- Carries 62 A at 12 V across a power supply's board, from the transformer's centre tap to the output switches.
- Datum: the corner where its two runs meet at a right angle, on the board's top face.
- Input holes: 7.6 and 11.4 from the corner, along -x. Output holes: 3.8, 11.4 and 19 along -y. All are 2.5 across, in a board 1.6 thick.
- The return's copper passes under the corner, from x -6.5 and y -2.7; keep clear of it.
- Headroom 28 above the board, in the stream of incoming air at up to 40 °C.
- Wave-soldered.
- 200,000 a year.

Sixty-two amps want more copper than a board layer offers, so this is a strip on edge: 1.2 x 16, bent once with a 1.2 inside radius. Standing up, it takes little board area and gives both faces to the air.

A notch 1.5 high under the corner clears the return's copper. That is the narrowest part of the strip: 62 / (1.2 x 14.5) = 3.6 A/mm².

Five feet, 1.8 x 1.2, go through the board and stand 1.5 out below for the solder. The two input feet carry 31 A each, or 14 A/mm². That is acceptable because they are about 3 mm long: 31² x 0.025 mΩ = 0.02 W each.

It is stamped from copper in a progressive die, tumbled to remove burrs, and tinned so that it takes solder readily.

CAD program (FreeCAD, mm):

```python
"""Busbar. Carries the output from the centre tap to the ORing switches, and cools the copper round the rectifiers."""

import FreeCAD as App
import Part
from FreeCAD import Vector

PCB_T = 1.6
BAR_T = 1.2
BAR_H = 16
BAR_LEGS = (12.6, 21)
BAR_FOOT, BAR_PITCH, BAR_ARCH = 1.8, 3.8, 1.5
LEADS = [*[(-BAR_PITCH * i, 0) for i in (3, 2)], *[(0, -BAR_PITCH * i) for i in (1, 3, 5)]]   # x, y, in the order of the pin numbers
LEAD_OUT = PCB_T + 1.5


def block(xs, ys, zs):
    return Part.makeBox(xs[1] - xs[0], ys[1] - ys[0], zs[1] - zs[0], Vector(xs[0], ys[0], zs[0]))


def nearest_edge(shape, point):
    return min(shape.Edges, key=lambda e: e.CenterOfMass.distanceToPoint(point))


# sheet folded along a centre line, with an inside bend radius of BAR_T
h = BAR_T / 2
points = [(-BAR_LEGS[0], h), (h, h), (h, -BAR_LEGS[1]), (-h, -BAR_LEGS[1]), (-h, -h), (-BAR_LEGS[0], -h)]
profile = Part.makePolygon([Vector(x, y, 0) for x, y in points + points[:1]])
bar = Part.Face(profile).extrude(Vector(0, 0, BAR_H))
bar = bar.makeFillet(2 * BAR_T, [nearest_edge(bar, Vector(h, h, BAR_H / 2))])
bar = bar.makeFillet(BAR_T, [nearest_edge(bar, Vector(-h, -h, BAR_H / 2))])

leads = []
for x, y in LEADS:
    dx, dy = (BAR_T, BAR_FOOT) if y else (BAR_FOOT, BAR_T)
    leads.append(block((x - dx / 2, x + dx / 2), (y - dy / 2, y + dy / 2), (-LEAD_OUT, 0)))
bar = bar.multiFuse(leads)

# the return's copper passes under the corner
bar = bar.cut(block((BAR_FOOT / 2 - 2 * BAR_PITCH, BAR_T), (BAR_FOOT / 2 - BAR_PITCH, BAR_T), (0, BAR_ARCH)))

result = bar.removeSplitter()
Part.show(result)
```
